Hold up the front of a helicopter's silencer from one flexible mount on the frame.

All places are from the mount's M6 screw, x ahead and z up:
- The mount's flat face is upright and runs fore and aft. The silencer's axis lies 0.5 mm outside the plane of that face.
- The silencer is a stainless tube, 50 mm across with a 0.8 mm wall. Its top line passes 64 mm under the screw and rises forward at 4 degrees. The hanger is welded to it.
- A landing leg, a 16 mm tube, crosses at x -36, z -24, and moves when the machine lands. Stay at least 10 mm from it.
- The exhaust moves with the engine, up to 2 mm either way along x, when the drive belt is tensioned.

Load: the whole exhaust, 0.9 kg, at 6.4 g, or 57 N. It gets hot and wet. Ten a year.

The mount's face and the tube's axis lie almost in one plane, so a flat plate reaches from one to the other without a bend. Stainless 304, 1.5 mm thick, is laser-cut and welded edge-on along the tube's top.

The landing leg stands behind the screw, so the plate leans forward. Its foot runs from 8 mm behind the screw to 52 mm ahead of it, which gives a 60 mm weld to spread the load on the thin shell. The foot is cut at the tube's 4 degrees.

A window turns the plate into an A with legs about 12 mm wide at their narrowest. Even if one leg took all 57 N as plain tension, it would see 57 / (12 × 1.5) = 3 MPa. A sill 8 mm high ties the legs together over the weld.

The screw's hole is a slot, 6.6 mm wide with 4 mm between its end centres, so the hanger follows the engine 2 mm each way.

The part in FreeCAD (millimetres):

```python
"""Silencer hanger. An A, flat, about its bolt: x ahead, y up. Its slot follows the engine as the belt is tensioned."""

import math
import FreeCAD as App
import Part
from FreeCAD import Vector

CLEAR = {3: 3.4, 4: 4.5, 5: 5.5, 6: 6.6, 10: 11}
TENSION = 2
CAN_D = 50
CAN_X = -30
CAN_Z = 63
CAN_SLOPE = 4
CAP_T = 1.5
HANGER_X, HANGER_Z, HANGER_W, HANGER_FOOT, HANGER_LEG = 166, 166, 22, (190, 250), 13  # the foot's ends, along the silencer

CAN_PLACE = App.Placement(Vector(CAN_X, 0, CAN_Z), App.Rotation(Vector(0, 1, 0), -CAN_SLOPE))


def outline(corners):
    """A face through corners (x, y) or (x, y, radius)."""
    points = [Vector(c[0], c[1], 0) for c in corners]
    runs = []
    for k, point in enumerate(points):
        radius = corners[k][2] if len(corners[k]) > 2 else 0
        if not radius:
            runs.append((point, None, point))
            continue
        back = (points[k - 1] - point).normalize()
        on = (points[(k + 1) % len(points)] - point).normalize()
        half = back.getAngle(on) / 2
        reach = radius / math.tan(half)
        middle = point + (back + on).normalize() * (radius / math.sin(half) - radius)
        runs.append((point + back * reach, middle, point + on * reach))
    edges = []
    for k, (start, middle, end) in enumerate(runs):
        if middle is not None:
            edges.append(Part.Arc(start, middle, end).toShape())
        edges.append(Part.makeLine(end, runs[(k + 1) % len(runs)][0]))
    return Part.Face(Part.Wire(edges))


def bar_outline(x0, x1, w):
    """A face with round ends about x0 and x1, along x."""
    r = w / 2
    return Part.Face(Part.Wire([
        Part.makeLine(Vector(x0, -r, 0), Vector(x1, -r, 0)),
        Part.Arc(Vector(x1, -r, 0), Vector(x1 + r, 0, 0), Vector(x1, r, 0)).toShape(),
        Part.makeLine(Vector(x1, r, 0), Vector(x0, r, 0)),
        Part.Arc(Vector(x0, r, 0), Vector(x0 - r, 0, 0), Vector(x0, -r, 0)).toShape(),
    ]))


def slab(face, height):
    return face.extrude(Vector(0, 0, height))


def on_can(x, over=0):
    """A point on top of the silencer, as the hanger's (x, y)."""
    p = CAN_PLACE.multVec(Vector(x, 0, CAN_D / 2 + over))
    return p.x - HANGER_X, p.z - HANGER_Z


(rear, front), r = HANGER_FOOT, HANGER_W / 2
foot = [on_can(x) for x in HANGER_FOOT]
sill = [on_can(x, 8) for x in (rear + HANGER_LEG, front - HANGER_LEG - 4)]

hanger = slab(outline([(-r - 3, r, 8), *foot, (r - 2, r, 8)]), CAP_T)
hanger = hanger.cut(slab(outline([(0, -r, 2), *((x, y, 4) for x, y in sill)]), CAP_T))
hanger = hanger.cut(slab(bar_outline(-TENSION, TENSION, CLEAR[6]), CAP_T))

result = hanger
Part.show(result)
```
